- One on each side of a tilting carrier, joining its bearing hub and back plate to the tilt pivot.
- Datum: the tilt axis; x forward, z up, y outward from the carrier's middle.
- Back plate: its front face is at x = -36.65, and its top edge at z = 27.
- Hub: Ø101.6, axis along x at z = -51, so that its side touches y = 50.8, except at a Ø78 waist from x = -12 to 12.
- Pivot boss: Ø34.9, on the tilt axis, from y = 50.8 to 72.9.
- A frame turns in front of the carrier, everywhere beyond x = 30.
- A fixed ear stands at y = 75.
- Load at the boss: up to 3.7 kN, from the carried weight and the tilt cylinder together.
- The carrier is one permanent assembly. 400 cheeks a year.

The load runs in one plane from the boss to the back plate and hub, so a flat plate on edge does the job. I laser-cut it from 9.53 mm S235 and weld it to all three neighbours.

It lies against the hub's side, from y = 50.8 to 60.3, and meets the back plate along 115 mm, from z = 27 down to -88. That long seam takes the moment of the forward-hanging load.

Round the pivot the outline has a 24 mm radius, which keeps 6 mm from the turning frame. The Ø35.1 hole lets the boss through with 0.2 mm for fitting up. The narrowest metal beside it is 6.4 × 9.5 mm; counting only that width on both sides, 3.7 kN gives 30 MPa. The front lower corner is cut off at a slant.

The part in build123d (millimetres):

```python
"""Cheek, lying flat: x is forward and y up from the tilt axis, and z runs through the plate from one face."""

import math
from build123d import *

PLATE = 9.53
THICK = 12.7
HUB_DROP = 51  # hub's axis under the tilt axis
CRANK_X = -43
HUB_X = CRANK_X + THICK / 2
CARRIER_TOP = 78
CHEEK_R = 24
CHEEK_FOOT = -88
TILT_BOSS_D = 34.925
Z = Vector(0, 0, 1)
UP = (Align.CENTER, Align.CENTER, Align.MIN)
CUT = Mode.SUBTRACT


def peg(d, start, along, long, mode=Mode.ADD):
    with Locations(Plane(origin=start, z_dir=along)):
        Cylinder(d / 2, long, align=UP, mode=mode)


def tangent(point, centre, r, hand):
    """Where a line from point touches the circle; hand 1 keeps the circle on its left."""
    dx, dy = point[0] - centre[0], point[1] - centre[1]
    turn = math.atan2(dy, dx) + hand * math.acos(r / math.hypot(dx, dy))
    return centre[0] + r * math.cos(turn), centre[1] + r * math.sin(turn)


def lug(points, centre, r):
    """An outline, anticlockwise, that closes from its last point round a circle to its first."""
    onto, off = tangent(points[-1], centre, r, 1), tangent(points[0], centre, r, -1)
    with BuildSketch() as outline:
        with BuildLine():
            Polyline(off, *points, onto)
            TangentArc(onto, off, tangent=Vector(onto) - Vector(points[-1]))
        make_face()
    return outline.sketch


edge = [(HUB_X, CARRIER_TOP - HUB_DROP), (HUB_X, CHEEK_FOOT), (0, CHEEK_FOOT), (CHEEK_R, CHEEK_FOOT + CHEEK_R)]
with BuildPart() as piece:
    extrude(lug(edge, (0, 0), CHEEK_R), PLATE, dir=Z)
    peg(TILT_BOSS_D + 0.2, (0, 0, 0), Z, PLATE, CUT)

result = piece.part
```
